If a robot's controller fails, the turret must be stopped mechanically before it tears its cables. This part stands upright in the iron base. The socket is 20 mm in diameter and 40 mm deep, and an M6 set screw presses on the part 26 mm below the socket's mouth. A steel dog on the turret swings in at 159.5 mm radius, and its lower end passes 24 mm above the mouth. The turret's skirt runs 40 mm above the mouth. A 23 mm long rubber sleeve with an inner rib snaps over the upper end. The rib is 4 mm wide, 18.4 mm in bore and 3 mm from the sleeve's upper end. The drive can push with 950 N m, which must do no harm. A full-speed overrun, roughly 510 J, may ruin this part but not the castings. We make 1,500 robots a year.

This is a fuse as much as a stop: it must stay straight under the drive and bend in a crash. That calls for a soft, ductile steel, so it is S355, turned from bar, left unhardened and zinc plated.

The drive pushes with 950 / 0.1595 = 6 kN. The dog overlaps the post from 24 to 37 mm above the socket, so the lever is about 30 mm. On a 20 mm solid bar that gives roughly 230 MPa against a yield of 345 at this thickness. A hard steel would carry more, but would pass the crash load on to the iron.

The post is 77 mm long: 40 in the socket and 37 above it, 3 mm clear of the skirt. The groove for the sleeve's rib is 4 mm wide and starts 3 mm from the tip, where bending is least. Absorbing the full overrun is to be tested.

The model, in build123d:

```python
"""Swivel post. It stands along z, with z = 0 at the sleeve's lower end, 14 mm above the socket's mouth.

POST_SEAT (the mouth) and SWIVEL_PAD_Z (z = 0) are heights above the underside of the base.
"""

import math
from build123d import *

def corners(u0, u1, v0, v1):
    return [(u0, v0), (u1, v0), (u1, v1), (u0, v1)]


SLIP = 0.02
STOP_R = 10
STOP_OUT = 23
STOP_GROOVE = (9.2, 16, 20)
SWIVEL_PAD_Z = 146
POST_SEAT = 132
POST_IN = 40


def point(axis, u, v, w):
    """The point at w along an axis and (u, v) across it."""
    return {"x": (w, u, v), "y": (u, w, v), "z": (u, v, w)}[axis]


def chamfered(profile):
    """The corners (r, z) of a turned profile; a third number is a chamfer."""
    out = []
    for k, (r, z, *size) in enumerate(profile):
        if size and size[0] > 0:
            for other in (profile[k - 1], profile[(k + 1) % len(profile)]):
                t = size[0] / math.dist((r, z), other[:2])
                out.append((r + (other[0] - r) * t, z + (other[1] - z) * t))
        else:
            out.append((r, z))
    return out


def half_section(profile, axis="z", at=(0, 0)):
    """The face that is revolved about an axis through at; a negative third number rounds its corner."""
    spot = lambda r, w: Vector(point(axis, at[0] + r, at[1], w))
    face = Face(Wire.make_polygon([spot(r, w) for r, w in chamfered(profile)]))
    for r, w, *size in profile:
        if size and size[0] < 0:
            face = face.fillet_2d(-size[0], [face.vertices().sort_by_distance(spot(r, w))[0]])
    return face


POST_END = POST_SEAT - POST_IN - SWIVEL_PAD_Z
SWIVEL_PIN = [(0, POST_END), (STOP_R - SLIP, POST_END, 1), (STOP_R - SLIP, STOP_OUT, 1), (0, STOP_OUT)]
profile = SWIVEL_PIN

r, z0, z1 = STOP_GROOVE
with BuildPart() as post:
    revolve(half_section(profile), Axis.Z)
    revolve(half_section(corners(r, r + 2, z0, z1)), Axis.Z, mode=Mode.SUBTRACT)

result = post.part
```
